A dispensing robot's table runs 300 mm fore and aft on this part, which holds the rails, motor and belt. From the centre of its underside (x rearward, y left, z up), it rests on two supports 30 mm long at x −132.5 and 167.5, each with M5 threads at y ±55 and a 4 mm dowel standing 4 mm proud at y −26.5; 12 mm deck plates start at y ±48.3, need support along their inner edges, and have their tops at z 21. The 90 mm carriage has its underside at z 29.5, on two 12 mm rails 390 mm long and 53 mm apart that stand 13 mm high with their blocks, between 18 mm buffers with 2 mm of overrun; a motor with a 38.1 mm pilot and M4 screws 47.14 mm square hangs at x −186, the idler at x 186 needs 6 mm of adjustment, the table carries 100 N, and 300 a year are built. An end plate behind each buffer takes M4 screws at y ±44.5, z 29.5; the idler's tensioner is locked from below by two M4 screws at x 204, y ±8; and a home sensor stands on the rail seat's level at x 205, y −26.5, with its lead going down through a 4 mm hole there and two M3 screws 8 mm apart at x 211.

Rails, deck and supports all want long parallel faces, so this is an extrusion in 6063-T6, with the underside, rail seats and motor seat milled. Its length is 300 + 90 + 2 x 2 + 2 x 18 = 430 mm.

Two ribs carry the rails at z 16.5, which puts the carriage at 29.5. One seat keeps a 1 mm shoulder, so that one rail is the master and the other follows it.

Flanges 9 mm thick lie on the supports, and the 12 mm deck plates lie on the flanges, which brings their tops to 21 mm. The M5 heads sink 0.5 mm below the flange, out of the deck's way.

Walls 7 mm thick take M4 threads in their ends. Taken alone, they bend less than 0.02 mm under 100 N in the middle of the 300 mm span.

One dowel enters a round hole and the other a slot, so their pitch need not be exact. Two slots let the tensioner move 6 mm.

The model, in build123d:

```python
"""Y housing."""

from build123d import *

THREAD_PITCH = {3: 0.5, 4: 0.7, 5: 0.8, 6: 1.0, 8: 1.25}  # ISO metric coarse
CLEARANCE = {3: 3.4, 4: 4.5, 5: 5.5, 6: 6.6, 8: 9}  # ISO 273 medium
M5_SINK = 9.5
DOWEL_D = 4
DOWEL_PROUD = 4
PRESS = 0.02
DOWEL_SLOT = (5, DOWEL_D + PRESS)  # for the second pin of a pair
LEAD_IN = 0.4
DIE_R, FACE_STOCK = 0.5, 1.5  # corners of the extruded sections, and what is milled off their seating faces
DECK_Z = 125
BED_Z = 22
BED_T = 15
BED_TOP = BED_Z + BED_T
SKIM = 1
BED_SEAT = BED_TOP - SKIM
PEDESTAL = (124, 30, 68)
PEDESTAL_YS = (90, 390)
DECK_T = 12
TRAVEL = {"X": 300, "Y": 300, "Z": 100}
FLOOR = 4
RAIL_Y, RAIL_SEAT, RIB_IN, RIB_OUT, SHOULDER = 26.5, 16.5, 18.5, 34.5, 1
RAIL_12 = dict(w=12, h=8, pitch=25, length=390, holes=15, top=13, gap=3, block=(34.7, 27), pattern=(15, 20), deep=3.5)  # MGN12C
RAIL_15 = dict(w=15, h=10, pitch=40, length=195, holes=5, top=16, gap=4, block=(42.1, 32), pattern=(20, 25), deep=4)  # MGN15C
PLATE_Z = RAIL_SEAT + RAIL_12["top"]  # underside of the carriages
CARRIAGE_L = 90
WHEEL_X = {"X": 186, "Y": 186, "Z": 93}  # motor at -x, idler at +x
BELT_Y = {"X": 0, "Y": 0, "Z": -19}
MOTOR_HOLES = 47.14
PILOT = 38.1
PILOT_DEEP = 2
PULLEY_PASS = 26
LOCK_X = 18
LOCK_Y = 8
TAKE_UP = 6
OVERRUN = {"X": 2, "Y": 2, "Z": 1}
BUFFER, BUFFER_Y, Z_BUFFER, Z_BUFFER_Y = (18, 18, 18), 30, (26, 15, 22), 36
SENSOR_X = 10
SENSOR_FOOT = 6
SENSOR_HOLES = 8
LEAD_HOLE = 4
Y_LENGTH, Y_MIDDLE, Y_W, Y_WALL_IN, Y_WALL_TOP, Y_PORT = 430, 222.5, 96, 41, 33.5, (44.5, 29.5)
Y_SEAT = BED_SEAT + PEDESTAL[2]
Y_SUNK = DECK_Z - Y_SEAT
Y_FLANGE_T, Y_MOUNT_Y, Y_MOUNT_SEAT = Y_SUNK - DECK_T, 55, 3.5  # the housing's flanges lie on the pedestals and carry the deck
BEAM_LAND = 9
Z_RAIL_Y = 12
Z_RIGHT_LAND = 12
Z_RAIL_SEAT = PLATE_Z - RAIL_15["top"]
DOWN = (Align.CENTER, Align.CENTER, Align.MAX)
BOTH = (-1, 1)


def facing(way, *points):
    """Places whose z axis points the given way."""
    turn = {"+z": (0, 0, 0), "-z": (180, 0, 0), "+x": (0, 90, 0), "-x": (0, -90, 0), "+y": (-90, 0, 0), "-y": (90, 0, 0)}[way]
    return [Location(point, turn) for point in points]


def corners(size, at=(0, 0)):
    """The four corners of a rectangle."""
    return [(at[0] + a * size[0] / 2, at[1] + b * size[1] / 2) for a in BOTH for b in BOTH]


def drilled(d, depth):
    Cylinder(d / 2, depth, align=DOWN, mode=Mode.SUBTRACT)


def tapped(size, engaged):
    """A blind thread for a screw that goes in by the engaged length, and its deeper core hole."""
    pitch = THREAD_PITCH[size]
    drilled(size, engaged + 1.5 * pitch)
    drilled(size - pitch, engaged + 3.5 * pitch)


def bored(d, depth):
    """A fitting bore with its lead-in."""
    drilled(d, depth)
    Cone(d / 2, d / 2 + LEAD_IN, LEAD_IN, align=DOWN, mode=Mode.SUBTRACT)


def counterbored(size, sink_d, sink, depth):
    drilled(CLEARANCE[size], depth)
    drilled(sink_d, sink)


def dowel_holes(way, first, second, depth):
    """A reamed hole, and a slot that points at it, so that the two pins' pitch needn't be exact."""
    with Locations(*facing(way, first)):
        bored(DOWEL_D, depth)
    with BuildSketch(Plane(second, x_dir=Vector(first) - Vector(second), z_dir=Plane(*facing(way, second)).z_dir)) as slot:
        SlotOverall(*DOWEL_SLOT)
    extrude(slot.sketch, amount=-depth, mode=Mode.SUBTRACT)


def block(xs, ys, zs, mode=Mode.ADD):
    """A box between two values on each axis."""
    with Locations((sum(xs) / 2, sum(ys) / 2, sum(zs) / 2)):
        Box(abs(xs[1] - xs[0]), abs(ys[1] - ys[0]), abs(zs[1] - zs[0]), mode=mode)


def mirrored(half):
    """A whole outline from its right half."""
    return [*half, *[(-a, b) for a, b in reversed(half)]]


def profile(section, length):
    """Extrudes a section along x, about the origin."""
    extrude(Plane.YZ.offset(-length / 2) * section, amount=length, dir=(1, 0, 0))


def rail_holes(rail):
    return [(k - (rail["holes"] - 1) / 2) * rail["pitch"] for k in range(rail["holes"])]


def rail_ys(axis):
    return [Z_RAIL_Y] if axis == "Z" else [-RAIL_Y, RAIL_Y]


def motor_holes(axis):
    return corners((MOTOR_HOLES, MOTOR_HOLES), (-WHEEL_X[axis], BELT_Y[axis]))


def lock_holes(axis):
    return [(WHEEL_X[axis] + LOCK_X, BELT_Y[axis] + s * LOCK_Y) for s in BOTH]


def buffer_holes(axis):
    size, y, z = (Z_BUFFER, Z_BUFFER_Y, Z_RIGHT_LAND) if axis == "Z" else (BUFFER, BUFFER_Y, RAIL_SEAT)
    return [(s * (TRAVEL[axis] / 2 + CARRIAGE_L / 2 + OVERRUN[axis] + size[0] / 2), y, z) for s in BOTH]


def home_end(axis, reach, z):
    """A place on the home sensor's line: X homes right, Y to the rear and Z up."""
    return Location((-reach, Z_RAIL_Y, z), (0, 0, 180)) if axis == "Z" else Location((reach, -RAIL_Y, z))


def sensor_place(axis):
    return home_end(axis, TRAVEL[axis] / 2 + CARRIAGE_L / 2 + SENSOR_X, RAIL_SEAT)


def sensor_screws(axis):
    return [sensor_place(axis) * Pos(SENSOR_FOOT, s * SENSOR_HOLES / 2) for s in BOTH]


def drive_features(axis):
    """What every housing has: the motor's seat, the tensioner's slots, and threads for rails, buffers and sensor."""
    rail, seat = (RAIL_15, Z_RAIL_SEAT) if axis == "Z" else (RAIL_12, RAIL_SEAT)
    with Locations(*facing("-z", (-WHEEL_X[axis], BELT_Y[axis], 0))):
        bored(PILOT + 0.1, PILOT_DEEP)  # NEMA 23 pilot
        drilled(PULLEY_PASS, FLOOR)
    with Locations(*facing("-z", *motor_holes(axis))):
        tapped(4, 7)
    with BuildSketch() as slots:
        with Locations(*lock_holes(axis)):
            SlotCenterToCenter(TAKE_UP, CLEARANCE[4])
    extrude(slots.sketch, amount=FLOOR, mode=Mode.SUBTRACT)
    with Locations(*[(x, y, seat) for y in rail_ys(axis) for x in rail_holes(rail)]):
        tapped(3, 6.5)
    with Locations(*buffer_holes(axis)):
        tapped(3, 6.5)
    with Locations(*sensor_screws(axis)):
        tapped(3, 5)
    with Locations(sensor_place(axis)):
        drilled(LEAD_HOLE, RAIL_SEAT)


def twin_rail_seats(length):
    """Both seats are milled; the master rail's keeps a shoulder."""
    for ys in ((RAIL_Y - RAIL_12["w"] / 2, RIB_OUT + 1), (-RIB_OUT - 1, 1 - RIB_IN)):
        block((-length / 2, length / 2), ys, (RAIL_SEAT, RAIL_SEAT + SHOULDER), Mode.SUBTRACT)


def twin_ribs(land):
    """The right half of the floor with its rail rib, out to the wall."""
    return [(RIB_OUT, land), (RIB_OUT, RAIL_SEAT + SHOULDER), (RIB_IN, RAIL_SEAT + SHOULDER), (RIB_IN, FLOOR)]


def y_housing_section():
    flange = PEDESTAL[0] / 2
    with BuildSketch() as section:
        Polygon(*mirrored([(flange, -FACE_STOCK), (flange, Y_FLANGE_T), (Y_W / 2, Y_FLANGE_T), (Y_W / 2, Y_WALL_TOP), (Y_WALL_IN, Y_WALL_TOP), (Y_WALL_IN, BEAM_LAND),
                           *twin_ribs(BEAM_LAND)]), align=None)
        fillet(section.vertices(), DIE_R)
    return section.sketch


Y_MOUNTS = [(y - Y_MIDDLE, s * Y_MOUNT_Y) for y in PEDESTAL_YS for s in BOTH]
Y_PINS = [(y - Y_MIDDLE, -RAIL_Y, 0) for y in PEDESTAL_YS]

with BuildPart() as housing:
    profile(y_housing_section(), Y_LENGTH)
    block((-Y_LENGTH, Y_LENGTH), (-Y_W, Y_W), (-FACE_STOCK, 0), Mode.SUBTRACT)
    twin_rail_seats(Y_LENGTH)
    drive_features("Y")
    with Locations(*[(x, y, Y_FLANGE_T) for x, y in Y_MOUNTS]):
        counterbored(5, M5_SINK, Y_FLANGE_T - Y_MOUNT_SEAT, Y_FLANGE_T)
    dowel_holes("-z", *Y_PINS, DOWEL_PROUD + 1)
    for way, x in (("-x", -Y_LENGTH / 2), ("+x", Y_LENGTH / 2)):
        with Locations(*facing(way, *[(x, s * Y_PORT[0], Y_PORT[1]) for s in BOTH])):
            tapped(4, 11)

result = housing.part
```
